- One of two equal sides of a boom's wrist joint. They connect a splined hub, which pitches, to a round flange that carries the tool's roll drive.
- Datum: the pitch axis, x toward the tool, z up.
- The hub is 130 across, on the datum. The flange is 470 across. Its rear face lies at x = 390 and its centre at z = -195.
- The two sides stand between two fixed cheeks whose inner faces are 85 each side of the middle. They pitch 80 degrees each way, and a fixed wall stands at x = -245 behind the axis.
- Two cross webs will join the sides along their upper and lower front edges.
- Load: 10.6 kNm of pitching torque, shared by both sides, and knocks from the hull.
- Wet, salty; 24 a year.

Each plate carries half the torque from a hub to a flange that lies lower and further out. A flat plate, deep in the plane of bending, does this with the least work. I use 12 mm S355, laser-cut and welded to both.

The outline wraps the hub and widens toward the flange, where it meets 240 mm of the face, from z = -55 to -295. The plate slopes down at about 25 degrees, and just in front of the hub it is 210 deep, square to its edges. There 5.3 kNm gives 60 MPa, which leaves room for knocks from the side.

The hub's hole is 130.4, so the hub slips in before welding. At least 27 mm of plate stays round it. Behind the axis the plate ends at x = -105, and the three corners round the hub have a 66 mm radius, so this end turns well clear of the wall at -245.

The upper and lower front edges are straight, so the cross webs can be plain flat strips. One outline serves both sides.

The part in CadQuery (millimetres):

```python
"""Knuckle side, drawn flat on the pitch axis: y here is the brief's z, and the thickness runs along z."""

import cadquery as cq

KNUCKLE_T = 12
KNUCKLE_HUB = 130
ROLL_AT = (410, -195)
ROLL_FLANGE_T = 20

FLANGE_X = ROLL_AT[0] - ROLL_FLANGE_T
KNUCKLE_LINE = [(FLANGE_X, ROLL_AT[1] + 140), (20, 115), (-105, 50), (-105, -55), (FLANGE_X, ROLL_AT[1] - 100)]

plate = (
    cq.Workplane("XY")
    .polyline(KNUCKLE_LINE)
    .close()
    .extrude(KNUCKLE_T)
    .edges("|Z and (not >X)")
    .fillet(66)
    .faces(">Z")
    .workplane(origin=(0, 0, 0))
    .hole(KNUCKLE_HUB + 0.4)
)

result = plate
```
